- Seals a round 6 mm lead where it leaves a motor's cap, against splashes, dust and oil mist, at about 90 °C.
- Below: a flat metal pad with a pocket of 12.1 x 7.1 mm, corners about 2 mm, centred on the lead. A metal flange fills the pocket flush; its sleeve, 6.4 mm across, stands 2 mm up round the lead.
- Above: a screwed-on plastic hood, its ceiling 5.5 mm over the pad. The roof is 1.5 mm thick with a 7.8 mm hole for the lead.
- Inside the hood there is room for 19 mm across the motor and 9 mm along it.
- The lead is threaded through before the hood goes on, and may be bent sideways outside.
- 30,000 pieces a year.

Water can come in along the lead and under the hood, so one piece of rubber has to press on both lead and pad. NBR stands the oil mist. It is compression moulded along its bore, parted at the foot.

The block is 14.4 x 9 mm. That fills the room lengthwise and laps over the pocket by about 1 mm all round, which is the sealing land on the pad. Across, it leaves space for the rubber to bulge. Free height is 6.3 mm under a 5.5 mm ceiling, a squeeze of 13%.

The bore is 5.6 mm for the 6 mm lead, so it already grips before the hood presses. At the foot it opens to 6.4 mm for 2 mm and takes the sleeve. A nose of 7.8 mm fills the hood's hole and stands 1 mm above the roof, so a bent lead rests on rubber and not on the plastic edge.

The model, in CadQuery:

```python
"""Encoder grommet."""

import cadquery as cq

OUTLET_WALL = 1.5
SIGNAL_OUTLET = dict(front=55.7, block=67.1, step=67.9, screw=70.5, back=73.7, high=7, deck=4.2)
SLEEVE_D = 6.4
SLEEVE_L = 2
NOSE_D = 7.8
BUSH_W = 14.4
BUSH_L = 9
BUSH_R = 3
GROMMET_OUT = 1
GROMMET_BORE = 5.6
SIGNAL_SQUEEZE = 0.8

nose = cq.Workplane("XY").circle(NOSE_D / 2).extrude(SIGNAL_OUTLET["high"] + GROMMET_OUT)

grommet = (
    cq.Workplane("XY")
    .rect(BUSH_W, BUSH_L)
    .extrude(SIGNAL_OUTLET["high"] - OUTLET_WALL + SIGNAL_SQUEEZE)
    .edges("|Z")
    .fillet(BUSH_R)
    .union(nose)
    .faces(">Z")
    .edges()
    .fillet(0.5)
    .faces("<Z")
    .workplane(origin=(0, 0, 0))
    .cboreHole(GROMMET_BORE, SLEEVE_D, SLEEVE_L)
)

result = grommet
```
